A pair of these carries a drone's spray tank across the landing gear, 400 a year in all. Each passes through two eyes with 16.1 mm bores, centred 231.7 mm either side of its middle and 24 mm wide, where horizontal M5 bolts cross it; horizontal M4 bolts at 57 and 113 mm to one side of the middle hold a pump tray. The tank rests on the middle 190 mm with 241 N per piece in a 3 g landing, the pump adds 9 N, the ends must stay within 260 mm of the middle, and pesticide drips on everything.

Treated as a beam on its two bolts, the rail sees about 23 N m in the middle. The eyes fix the outside at 16 mm, so only wall and alloy are free.

With a 1.5 mm wall the section modulus is 227 mm³ and the stress about 100 MPa. A 1 mm wall would raise it to nearly 140 MPa. 6061 would still hold at 3 g, but 7075-T6 has nearly twice its yield and keeps the rail straight after a harder bounce.

It is tube sawn to 498 mm, which leaves 5 mm standing out of each eye. The cross holes are 5.2 and 4.2 mm, close on their bolts, and drilled in a jig. They run horizontally, so they meet the wall at mid-height, where a loaded beam has least stress. Anodising protects it from the spray.

CAD program (build123d, mm):

```python
"""Tank rail, drawn standing on one end: z runs along it, its middle is at z = 249, and y is level once it is fitted."""

from math import cos, radians, sin
from build123d import *

BOLT_FIT = {4: 4.2, 5: 5.2}  # cross bolts that also locate
SKID_X, SKID_Z, SKID_L = 260, 13, 498
LEG_LEAN = 18
BAR_D = 16
RAIL_WALL = 1.5
RAIL_Z = 100
RAIL_UP = (RAIL_Z - SKID_Z) / cos(radians(LEG_LEAN))
RAIL_X = SKID_X - RAIL_UP * sin(radians(LEG_LEAN))
RAIL_L = SKID_L
TRAY_X = -85
TRAY_BOLT_X = 28
Y = Vector(0, 1, 0)
UP = (Align.CENTER, Align.CENTER, Align.MIN)


def rod(start, way, d, length, mode=Mode.ADD):
    with Locations(Plane(start, z_dir=way)):
        Cylinder(d / 2, length, align=UP, mode=mode)


def hole(start, way, d, depth):
    rod(start, way, d, depth, Mode.SUBTRACT)


def cross_hole(middle, way, d, length=60):
    hole(Vector(middle) - way * length / 2, way, d, length)


RAIL_HOLES = [(RAIL_L / 2 + s * RAIL_X, BOLT_FIT[5]) for s in (1, -1)] + [(RAIL_L / 2 + TRAY_X + s * TRAY_BOLT_X, BOLT_FIT[4]) for s in (1, -1)]
d = BAR_D
bore = BAR_D - 2 * RAIL_WALL
length = RAIL_L
holes = RAIL_HOLES

with BuildPart() as part:
    with BuildSketch():
        Circle(d / 2)
        Circle(bore / 2, mode=Mode.SUBTRACT)
    extrude(amount=length)
    for height, size in holes:
        cross_hole((0, 0, height), Y, size)

result = part.part
```
